A tethered indoor robot gets its motor power through two heavy wires. If someone treads on the tether, the pull must not reach the plug on the circuit board. This part holds the wires against the underside of a deck plate.

Requirements:

- Two insulated wires, 3.7 mm over the insulation, run side by side 7.2 mm apart, as they leave the plug.
- The deck plate is 2.28 mm thick, and its flat underside is the datum. It has two 3.4 mm holes, 20 mm apart, on a line across the wires and centred on them.
- Grip the wires without cutting the insulation.
- Come off with hand tools when the tether is changed.
- Two pieces a year.

At two a year a mould makes no sense, and the grooves are easy to print. I choose PA12 sintered from powder: it is tough, it insulates, and its edges are kinder to the wires than metal.

The clamp is a round-ended bar, 28 x 8 mm and 9 mm deep, with a 3.4 mm hole at each end for an M3 screw and nut. Two grooves cross its top face, 7.2 mm apart. Each is 3.9 mm wide, so the wire drops in, but only 3.3 mm deep. With the bar drawn up flat, each wire is squeezed by 0.4 mm. The bar meeting the plate limits the squeeze, however hard the screws are tightened.

Under the grooves 5.7 mm of nylon remains, which keeps the bar from bowing between its screws. A web of 3.3 mm separates the two wires.

Whether the grip holds a trodden tether is still open. The tether can pull until the robot skids: with its load it weighs up to 25 kg, and at a friction of 0.6 that makes 25 x 9.81 x 0.6 = 147 N, or 74 N a wire. Sintered nylon is true to about 0.2 mm at this size, so the squeeze may come out anywhere from 0.2 to 0.6 mm. Before the clamp is relied on, unplug the wires, mark them at the bar and pull the pair with 150 N. If a mark moves, the grooves must be made shallower.

The model, in CadQuery:

```python
"""Tether clamp. Squeezes the two supply wires against the deck plate's underside, which is z = 0"""

import cadquery as cq

CLEARANCE = {2: 2.4, 2.5: 2.9, 3: 3.4, 4: 4.5}
INLET_PITCH = 7.2
TETHER_D = 3.7
TETHER_CLAMP_X = 10
SQUEEZE = 0.4
CLAMP_H = 9

clamp = (
    cq.Workplane("XY")
    .slot2D(2 * TETHER_CLAMP_X + 8, 8)
    .extrude(-CLAMP_H)
    .pushPoints([(TETHER_CLAMP_X, 0), (-TETHER_CLAMP_X, 0)])
    .hole(CLEARANCE[3])
)
wires = (
    cq.Workplane("XZ")
    .rarray(INLET_PITCH, 1, 2, 1)
    .slot2D(2 * (TETHER_D - SQUEEZE), TETHER_D + 0.2, 90)
    .extrude(4, both=True)
)

result = clamp.cut(wires)
```
